The brush roller of a robot vacuum is an ABS tube, 20 mm outside and 12 mm inside. At one end a hexagon on the gearbox turns it. We need the piece that joins the two.

Let the tube's end face be z = 0, with z pointing out of the tube. The hexagon measures 8.06 mm across flats from z = 1.7 down to -1.1 mm, then tapers to its tip at z = -3.7 mm. Behind the hexagon a round shoulder, 9.4 mm across, turns with it and ends at z = 1.7 mm. The gearbox wall has draft: its face stands at z = 2.1 mm level with the roller's axis and at 1.9 mm level with the top of the tube. It must not be touched.

To clean the roller, the owner tips it by 7.5° and draws it off the hexagon, so the fit must allow that. Running load is 0.04 N m at 1,300 rpm, and 0.2 N m when a cord jams it. Hair and fine dust collect here. One per machine, 100,000 machines a year.

The joint has to carry 0.2 N m and still let the roller tip out. I make a plug with a hexagonal socket, injection moulded in ABS so that it glues well into the ABS tube.

Its spigot is 11.94 mm thick and 8 mm long. The glue sees 200 / 6 = 33 N over about 300 mm², or 0.1 MPa, so the bond needs no key. A flange of 20 × 1.3 mm sets the depth, covers the tube's end and stays 0.6 mm off the gearbox wall at its nearest. The shoulder behind the hexagon is only 0.4 mm away, so it stops the roller before the flange can reach the wall.

The socket is 8.45 mm across flats at its mouth, about 0.4 mm more than the hexagon. Together with the hexagon's taper this gives room to tip. It runs right through, so a single core forms it and dust can fall through. Its corners have a radius of 0.7 mm, which leaves at least 1.2 mm of wall there.

The part in FreeCAD (millimetres):

```python
"""Drive plug."""

import math

import FreeCAD as App
import Part
from FreeCAD import Vector

FINE_DRAFT = 0.6
CORE_D = 20
CORE_BORE = 12
DRIVE_HEX = 8


def inset(depth):
    return depth * math.tan(math.radians(FINE_DRAFT))


def hexagon(across, r, z):
    """Wire of a hexagon with rounded corners, one of them on +x."""
    centre_d = (across / 2 - r) / math.cos(math.radians(30))
    arcs = []
    for i in range(6):
        corner = 60 * i
        a = math.radians(corner)
        centre = Vector(centre_d * math.cos(a), centre_d * math.sin(a), z)
        points = []
        for angle in (corner - 30, corner, corner + 30):
            b = math.radians(angle)
            points.append(centre + Vector(r * math.cos(b), r * math.sin(b), 0))
        arcs.append(points)
    edges = []
    for i, points in enumerate(arcs):
        edges.append(Part.Arc(*points).toShape())
        edges.append(Part.LineSegment(points[2], arcs[(i + 1) % 6][0]).toShape())
    return Part.Wire(edges)


def hex_pocket(across, r, start, end):
    """Hexagonal pocket that narrows toward the end."""
    t = inset(abs(end - start))
    return Part.makeLoft([hexagon(across, r, start), hexagon(across - 2 * t, r - t, end)], True, True)


def roller_plug():
    flange = Part.makeCylinder(CORE_D / 2, 1.3)
    plug_r = (CORE_BORE - 0.06) / 2
    plug = Part.makeCone(plug_r, plug_r - inset(8), 8, Vector(0, 0, 0), Vector(0, 0, -1))
    return flange.fuse(plug).removeSplitter()


result = roller_plug().cut(hex_pocket(DRIVE_HEX + 0.45, 0.7, 1.5, -8))
Part.show(result)
```
